The rear of a robot joint needs a cover that keeps dust and spatter off its electronics and shows the machine's state by light; the joint is a 154 mm barrel with a 4 mm wall, cut at 25° from square, and a 3 mm foam gasket on the cut is to be squeezed to 2 mm. Taking zero where the cut crosses the axis and measuring outward, an LED ring 44.5 mm across ends at 16.8 mm, and three M4 threaded posts end at 53.8 mm, on a 31 mm radius at 90°, 210° and 330°, clockwise as seen from outside, from the side where the barrel reaches farthest out. An opal lens, 80 mm square with 28 mm corner radii, 2 mm thick and pierced by 9.3 mm holes over the posts, and a 2 mm light ring round it, square like the lens, 92 mm inside and 102 mm outside with corner radii of 34 mm and 39 mm, go on the face, and 200 covers are needed a year.

The cover has a domed skin, inner bosses, recesses and windows. Injection moulding gives all of them in one shot, in coloured PC-ABS that needs no paint. Skirt and bosses have 1° of draft, and the wall is 2.5 mm.

The face lies 63.9 mm out, 10.1 mm beyond the posts' ends. Three bosses, 13 mm across, reach down to the posts. Their 9 mm bores end on a 2.5 mm floor with a 4.5 mm hole, so the M4 screw heads bear 7.6 mm below the face and leave room for a plug.

The lens sits flush in a 2 mm recess with a second floor behind it. The light ring sits in a 1 mm groove and stands 1 mm proud. A 42 mm window and four openings along the ring let the light through, with bridges between them to hold the middle.

The skirt follows the slanted cut, about 26 mm long on one side and 98 mm on the other.

CAD program (FreeCAD, mm):

```python
"""Waist cap. z = 0 is the seat of the reducer's flange, 134.1 further in than the point where the cut crosses the axis.
z points into the joint, so the face lies at z = -198; x points to the cover's short side."""

import math
import FreeCAD as App
import Part
from FreeCAD import Vector

Z = Vector(0, 0, 1)
CLEAR = {3: 3.4, 4: 4.5, 5: 5.5, 6: 6.6, 8: 9, 10: 11, 12: 13.5}
BASE_H = 85
SHOULDER_HEIGHT = 194
WAIST_REAR = 114
CAP_DRAFT, BOSS_D, BOSS_BORE, LENS_T, LIGHT_RING = 1, 13, 9, 2, (92, 102)
LENS_WINDOW = 42
LIGHT_BRIDGE = 28
CAP_WALL = 2.5
SEAM_SLANT = 25
GASKET_GAP = 2
STACK_R = 31
STACK_ANGLES = (90, 210, 330)
STANDOFF = 25
RETAINER_T = 5
BOARD_T = 1.6
BOARD_SPACER = 3
TAG_T = 0.8
BRAKE_ROOM = 10.5
COMB_POST = 15
COMB_T = 3
CARRIER_END = 10

# The joint's drive. z runs toward the output, from the seat of the reducer's flange.
barrel = 154
out_z = 25
in_z = -39.5
in_bolt = (4, 45)  # thread, length

r = barrel / 2
nose = out_z - 1
hub_z = in_z - in_bolt[1] + in_bolt[0] + 6.5
wall_z = hub_z - BRAKE_ROOM
back_z = wall_z - CARRIER_END
retainer_z = back_z - STANDOFF
board_z = retainer_z - RETAINER_T - BOARD_SPACER
comb_z = board_z - BOARD_T - TAG_T - COMB_POST - COMB_T

WAIST_BRANCH_Z = nose - (SHOULDER_HEIGHT - BASE_H - 1)
top = WAIST_BRANCH_Z - WAIST_REAR  # z of the cap's face
short = 28  # from there to the barrel's cut on the cover's short side
post = 40  # length of the three under it
lens = 80


def sin(degrees):
    return math.sin(math.radians(degrees))


def cos(degrees):
    return math.cos(math.radians(degrees))


def polar(r, angle, z=0):
    return Vector(r * cos(angle), r * sin(angle), z)


def arc(start, end, centre):
    middle = centre + (start + end - centre * 2).normalize() * (start - centre).Length
    return Part.Arc(start, middle, end).toShape()


def stack_points(z, angles=STACK_ANGLES):
    return [polar(STACK_R, a, z) for a in angles]


# The slanted joint between a barrel and its cap; its z points into the housing.
seam_z = top + short + r * sin(SEAM_SLANT) / cos(SEAM_SLANT)
seam = App.Placement(Vector(0, 0, seam_z), App.Rotation(Vector(0, 1, 0), SEAM_SLANT))


def dome(inset):
    """A cap's skin, or a skin inset from it, as a solid. Its skirt has the barrel's radius at the middle of the seam."""
    def skirt(z):
        return Vector(r - inset + (z - seam_z) * sin(CAP_DRAFT), 0, z)

    face_z, knee = top + inset, skirt(top + short - 2)
    rim = Vector(knee.x - 0.09 * r, 0, face_z)

    # an arc runs on from the skirt toward the rim
    inward = Vector(-1, 0, sin(CAP_DRAFT)).normalize()
    chord = rim - knee
    bend = chord.dot(chord) / (2 * chord.dot(inward))
    centre = knee + inward * bend

    # a fillet takes the place of the rim
    fillet = 0.2 * r - inset
    rise = face_z + fillet - centre.z
    corner = Vector(centre.x + math.sqrt((bend - fillet) ** 2 - rise ** 2), 0, face_z + fillet)
    upper = centre + (corner - centre).normalize() * bend
    lower = Vector(corner.x, 0, face_z)

    lines = Part.makePolygon([knee, skirt(0), Vector(0, 0, 0), Vector(0, 0, face_z), lower])
    outline = Part.Wire([*lines.Edges, arc(lower, upper, corner), arc(upper, knee, centre)])
    return Part.Face(outline).revolve(Vector(0, 0, 0), Z, 360)


def lens_block(grow, z0, z1):
    """The lens's rounded square, grown all round, from z0 to z1."""
    half, flat = lens / 2 + grow, 12
    middle = flat + (half - flat) * cos(45)
    side = [Vector(half, -flat, z0), Vector(half, flat, z0), Vector(middle, middle, z0), Vector(flat, half, z0)]
    edges = []
    for angle in (0, 90, 180, 270):
        a, b, c, d = [App.Rotation(Z, angle).multVec(p) for p in side]
        edges += [Part.makeLine(a, b), Part.Arc(b, c, d).toShape()]
    return Part.Face(Part.Wire(edges)).extrude(Vector(0, 0, z1 - z0))


def light_ring(grow, z0, z1):
    inner, outer = ((d - lens) / 2 for d in LIGHT_RING)
    return lens_block(outer + grow, z0, z1).cut(lens_block(inner - grow, z0, z1))


def lamp_windows(z0, z1):
    """The status lamp shines through these on the lens and on the ring round it."""
    reach, half = LIGHT_RING[1], LIGHT_BRIDGE / 2
    windows = light_ring(-1, z0, z1)
    windows = windows.cut(Part.makeBox(2 * reach, 2 * half, z1 - z0, Vector(-reach, -half, z0)))
    windows = windows.cut(Part.makeBox(2 * half, 2 * reach, z1 - z0, Vector(-half, -reach, z0)))
    return windows.fuse(Part.makeCylinder(LENS_WINDOW / 2, z1 - z0, Vector(0, 0, z0)))


def boss_cone(d, point, z0, z1):
    """d is its diameter at the cap's face; it narrows from there."""
    return Part.makeCone(d / 2, d / 2 - (z1 - z0) * sin(CAP_DRAFT), z1 - z0, point + Vector(0, 0, z0))


seat = comb_z - post
pad_z = top + LENS_T + CAP_WALL

shell = dome(0).cut(dome(CAP_WALL))
housing = Part.makeBox(4 * r, 4 * r, 4 * r, Vector(-2 * r, -2 * r, -GASKET_GAP))
shell = shell.cut(housing.transformed(seam.toMatrix()))

pad = lens_block(2.2, top + LENS_T, pad_z)
bosses = [boss_cone(BOSS_D, point, top + LENS_T, seat) for point in stack_points(0)]
shell = shell.multiFuse([pad, *bosses]).removeSplitter()

# the feet of the bosses
feet = [
    e for e in shell.Edges
    if isinstance(e.Curve, Part.Circle) and e.Curve.Radius < BOSS_D / 2 and abs(e.CenterOfMass.z - pad_z) < 0.01
]
shell = shell.makeFillet(1, feet)

for point in stack_points(0):
    shell = shell.cut(boss_cone(BOSS_BORE, point, top, seat - CAP_WALL))
shell = shell.cut(lens_block(0.2, top, top + LENS_T))
shell = shell.cut(light_ring(0.2, top, top + LENS_T / 2))
shell = shell.cut(lamp_windows(top, pad_z))
for point in stack_points(seat - CAP_WALL):
    shell = shell.cut(Part.makeCylinder(CLEAR[4] / 2, CAP_WALL, point))

result = shell.removeSplitter()
Part.show(result)
```
